An eyelash curler's lever is a pair of mirror-image members, side by side; this is the front one. Datum: the pivot axis, on the plane where the two meet; x points along the short arm, z up. Millimetres.

- Pivot pin: 2.3 diameter, 0.1 of play. The pair turns between cheeks 4.8 apart.
- A spring coil, 2.68 wide and 4.6 across, sits on the pin between the pair.
- Link: a 1.6 wire through the arm at x = 11.5, threaded on over bends, so its hole is 2.0.
- Frame stop: at full opening it meets the arm's lower edge at x = 5.3, z = -2.25.
- Finger grip: plastic, 55 long. Its top is centred at x = -25.5, z = -16.1, and it runs on 47° below the -x direction. It must not pull off.
- Load: 5 N at the grip, acting 46 from the arm at x = -7.
- Alcohol wipes.
- 500,000 a year, plus as many mirrored.

The handle end wants a stiff round section and the pivot end wants a thin one, so one wire is pressed flat where needed. It is S355, 2.3 mm, bent, flattened and pierced on a wire former, then spot welded to its partner and nickel-chrome plated. The pair is 4.6 mm wide between the 4.8 mm cheeks.

From 4.2 mm behind the pivot to the nose at 14 mm, the wire is 0.92 mm thick and 4.5 mm deep, flush with its outer side. With the partner this leaves 2.76 mm for the coil. The flat's lower edge is also the face that lands on the stop.

The pivot hole is 2.4 mm, with 1.05 mm of metal above and below. The link hole is 2.0 mm, with 1.5 mm to the nose.

The highest stress is where the round section begins: 5 N × 46 mm / 1.19 mm³ = 193 MPa, against 355 MPa.

A 7 mm radius turns the wire 47° into the handle. It runs 37 mm into the grip and ends in a 3 mm spade.

The model, in FreeCAD:

```python
"""Lever wire. The pivot axis is at x = z = 0, but y = 0 is the wire's own centreline: the pair meets at y = WIRE_D / 2."""

from math import cos, hypot, radians, sin, tan

import FreeCAD as App
import Part
from FreeCAD import Vector

WIRE_D = 2.3
FLAT_T, FLAT_W, FLAT_BLEND = 0.4 * WIRE_D, 1.96 * WIRE_D, 1.2 * WIRE_D  # where the wire is pressed flat
LEVER_TAIL = 37
SPADE_L = 3
CRANK = 47
CRANK_R = 7
ARM_L, TIP_L, FLAT_L, HEEL_L, HANDLE_L = 11.5, 14, 18.2, 10.5, 22
TIP_R = 0.6  # the wire former crops the nose square, and tumbling rounds its corners
PIVOT_D = 2.4
LINK_HOLE = 2

X, Y, Z = Vector(1, 0, 0), Vector(0, 1, 0), Vector(0, 0, 1)


def along_handle(distance):
    """Point on the handle's centreline, in XZ, at a distance from the crank's corner."""
    return Vector(-HEEL_L - distance * cos(radians(CRANK)), 0, -distance * sin(radians(CRANK)))


def round_section(diameter, y, z):
    """Circle across Z, in two halves that meet at its lowest and highest y."""
    centre = Vector(0, y, z)
    return Part.Wire([
        Part.makeCircle(diameter / 2, centre, Z, 90, 270),
        Part.makeCircle(diameter / 2, centre, Z, 270, 450),
    ])


def flat_section(thickness, y, z):
    """Rectangle across Z, as wide as the flat."""
    x, dy = FLAT_W / 2, thickness / 2
    return Part.makePolygon([
        Vector(-x, y - dy, z),
        Vector(x, y - dy, z),
        Vector(x, y + dy, z),
        Vector(-x, y + dy, z),
        Vector(-x, y - dy, z),
    ])


def flattened(length, shift=0):
    """A wire's end pressed flat, from its tip at z = 0 up to where it is round again."""
    neck = length + FLAT_BLEND
    cone = Part.makeLoft(
        [round_section(hypot(FLAT_W, FLAT_T), shift, length), round_section(WIRE_D, 0, neck)],
        True,
        True,
    )
    wedge = Part.makeLoft(
        [flat_section(FLAT_T, shift, length), flat_section(WIRE_D, 0, neck)],
        True,
        True,
    )
    flat = Part.makeBox(FLAT_W, FLAT_T, length, Vector(-FLAT_W / 2, shift - FLAT_T / 2, 0))
    return cone.common(wedge).fuse(flat).removeSplitter()


side = -1

wire_start = Vector(TIP_L - FLAT_L - FLAT_BLEND, 0, 0)
bend = CRANK_R * tan(radians(CRANK / 2))  # from the crank's corner to the ends of its arc
arc_start = Vector(-HEEL_L + bend, 0, 0)
arc_middle = arc_start + Vector(
    -CRANK_R * sin(radians(CRANK / 2)), 0, CRANK_R * (cos(radians(CRANK / 2)) - 1)
)
arc_end = along_handle(bend)
wire_end = along_handle(HANDLE_L + LEVER_TAIL - SPADE_L - FLAT_BLEND)
path = Part.Wire([
    Part.LineSegment(wire_start, arc_start).toShape(),
    Part.Arc(arc_start, arc_middle, arc_end).toShape(),
    Part.LineSegment(arc_end, wire_end).toShape(),
])
profile = Part.Wire(Part.makeCircle(WIRE_D / 2, wire_start, X))
rod = path.makePipeShell([profile], True, False)

spade = (
    flattened(SPADE_L)
    .translated(Vector(0, 0, -HANDLE_L - LEVER_TAIL))
    .rotated(Vector(0, 0, 0), Y, 90 - CRANK)
    .translated(Vector(-HEEL_L, 0, 0))
)
tip = (
    flattened(FLAT_L, side * (WIRE_D - FLAT_T) / 2)
    .rotated(Vector(0, 0, 0), Y, -90)
    .translated(Vector(TIP_L, 0, 0))
)

holes = [
    Part.makeCylinder(diameter / 2, 2 * WIRE_D, Vector(x, -WIRE_D, 0), Y)
    for x, diameter in ((0, PIVOT_D), (ARM_L, LINK_HOLE))
]

lever = rod.fuse(spade).fuse(tip)
nose_corners = [
    edge
    for edge in lever.Edges
    if edge.BoundBox.XMin > TIP_L - 0.01 and edge.BoundBox.ZLength < 0.01
]
lever = lever.makeFillet(TIP_R, nose_corners)
result = lever.cut(holes)
Part.show(result)
```
